Four identical brackets per robot, 800 a year, hold the upper ends of its skirt panels.

Zero is the middle of two M4 threads, 16 apart, in the top of a 4 mm steel plate; "out" is toward the panel. The plate's arm is 32 wide and ends 14 to 16 out from the threads. The panel is 3 mm ABS and slopes inward toward the top, 17.5 degrees from upright. At 18 above the plate its inner face is 28.6 out.

Three panels are bonded to their bracket and come off with it, by the two screws in the plate. The fourth stays removable from outside: one M4 screw goes square through the panel and is held 19 up the slope, measured from the plate's level. Nobody can hold a nut behind it.

A knee may push the panel with 50 N at 18 above the plate. Positions of hand-fitted panels vary by about half a millimetre.

A bent angle is enough: a foot on the plate and a leg along the panel. I laser cut it from 2 mm DC01, bend it and zinc plate it.

The heel lies 34 mm out from the screws, and the leg leans back by 17.5 degrees. At a height of 18 this leaves about 0.25 mm to the panel for adhesive. The leg is 30 mm long and 32 mm wide, which gives a broad bond.

The foot's two holes are 5.5 mm for M4 screws, so a panel can be shifted by the half millimetre it needs. The foot ends 8 mm beyond them.

In the leg, 19 mm up, there is a 5.4 mm hole for a clinch nut. Only the removable panel uses it, but with the hole in all of them one bracket serves all four places.

The knee's push makes 50 N x 18 mm = 0.9 N m. Across the foot's holes 21 mm of width remains, and the stress is 64 MPa, less than half the yield.

The model, in build123d:

```python
"""Waist bracket."""

import math
from build123d import *

SKIN_T = 3
SKIRT = tuple((z, half, -deep, deep, n) for z, half, deep, n in (
    (240, 227, 224, 2.1), (263, 224, 221, 2.1), (340, 215, 212, 2.3), (460, 201, 197, 2.7), (580, 182, 177, 3),
    (700, 158, 152, 3.2), (780, 135, 129, 3.2), (850, 103, 97, 3.2), (872, 91, 85, 3.2)))
CLEAR = {3: 3.4, 4: 4.5, 5: 5.5, 6: 6.6, 8: 9, 10: 11}
CLINCH_HOLE = 5.4
WAIST_PLATE_Z = 740
BRACKET_T, BRACKET_W, BRACKET_LEG, BRACKET_SCREWS = 2, 32, 30, 16
WAIST_FOOT = 34
LEFT = (1, 0, 0)
SIDES = (1, -1)


def facing(point, way, x_dir=None):
    """A place whose z axis points along way."""
    return Location(Plane(origin=point, z_dir=way, x_dir=x_dir))


def blend(rows, s):
    """The row at the share s of the way, on a smooth curve that never overshoots the given rows."""
    steps = [math.hypot(b[0] - a[0], max(abs(v - u) for u, v in zip(a[1:4], b[1:4]))) for a, b in zip(rows, rows[1:])]
    rates = [[(v - u) / h for u, v in zip(a, b)] for a, b, h in zip(rows, rows[1:], steps)]
    slopes = [rates[0], *([2 * p * q / (p + q) if p * q > 0 else 0 for p, q in zip(a, b)] for a, b in zip(rates, rates[1:])), rates[-1]]
    s, k = s * sum(steps), 0
    while k < len(steps) - 1 and s > steps[k]:
        s, k = s - steps[k], k + 1
    t, h = s / steps[k], steps[k]
    return [(1 + 2 * t) * (1 - t) ** 2 * a + t * (1 - t) ** 2 * h * p + t * t * (3 - 2 * t) * b + t * t * (t - 1) * h * q
            for a, b, p, q in zip(rows[k], rows[k + 1], slopes[k], slopes[k + 1])]


def skin_point(rows, s, turn, inset=0.0, seam=None, draft=0.0):
    """A point that lies inset under the skin, and the skin's normal there. The section is widest at the seam, and leans in from it by the draft."""
    def point(s, turn):
        z, half, front, back, n = blend(rows, s)
        mid = (front + back) / 2 if seam is None else seam
        c, d = math.cos(math.radians(turn)), math.sin(math.radians(turn))
        r = (abs(c) ** n + abs(d) ** n) ** (-1 / n)
        y = r * d * (back - mid if d > 0 else mid - front)
        lean = abs(y) * math.tan(math.radians(draft))
        return Vector((half - lean) * r * c, mid + y, z - lean * (z - rows[0][0]) / (rows[-1][0] - rows[0][0]))
    out = (point(s, turn + 0.5) - point(s, turn - 0.5)).cross(point(s + 0.01, turn) - point(s - 0.01, turn)).normalized()
    return point(s, turn) - out * inset, out


def skin_at(rows, z, *rest):
    """The same, at the height z."""
    low, high = 0.0, 1.0
    for _ in range(30):
        s = (low + high) / 2
        low, high = (s, high) if skin_point(rows, s, *rest)[0].Z < z else (low, s)
    return skin_point(rows, low, *rest)


def wall_section(points, thick, radius):
    """The section of a wall: one face runs through the points, the other lies to its right; each corner has the inside radius."""
    points = [Vector(p) for p in points]
    ways = [(b - a).normalized() for a, b in zip(points, points[1:])]
    rights = [Vector(w.Y, -w.X) for w in (ways[0], *ways, ways[-1])]
    others = [p + (a + b) * (thick / (1 + a.dot(b))) for p, a, b in zip(points, rights, rights[1:])]
    face = Face(Wire.make_polygon([*others, *points[::-1]]))
    for k in range(1, len(points) - 1):
        inside, outside = (points[k], others[k]) if ways[k - 1].cross(ways[k]).Z > 0 else (others[k], points[k])
        for corner, r in ((inside, radius), (outside, radius + thick)):
            face = face.fillet_2d(r, [face.vertices().sort_by_distance(corner)[0]])
    return face


def bracket_seat(z, turn, inset, up, lean=None):
    """For a bracket that stands at the height z and touches the skirt so far up: the radius of its heel, and its lean."""
    point, out = skin_at(SKIRT, z + up, turn, inset)[0], skin_at(SKIRT, z + 18, turn, inset)[1]
    lean = lean or round(math.degrees(math.asin(out.Z)) * 2) / 2
    return math.hypot(point.X, point.Y) + up * math.tan(math.radians(lean)), lean


WAIST_HEEL, WAIST_LEAN = bracket_seat(WAIST_PLATE_Z, 0, SKIN_T + 0.25, 18)


def skirt_bracket(foot, lean, leg, hole=CLEAR[5]):
    """An angle with its heel at the origin: two screws in the foot toward -x, and a leg that leans with the skirt."""
    tip = Vector(0, leg).rotate(Axis.Z, lean)
    with BuildPart() as bracket:
        extrude(Plane.XZ * wall_section([tip, (0, 0), (-foot - 8, 0)], BRACKET_T, BRACKET_T), BRACKET_W / 2, both=True)
        with Locations(*[(-foot, side * BRACKET_SCREWS / 2) for side in SIDES]):
            Hole(hole / 2, BRACKET_T)
    return bracket.part


with BuildPart() as bracket:
    add(skirt_bracket(WAIST_FOOT, WAIST_LEAN, BRACKET_LEG))
    with Locations(Rot(0, -WAIST_LEAN, 0) * facing((0, 0, 19), LEFT)):
        Hole(CLINCH_HOLE / 2, BRACKET_T)  # for the clinch nut that takes the removable panel's screw

result = bracket.part
```
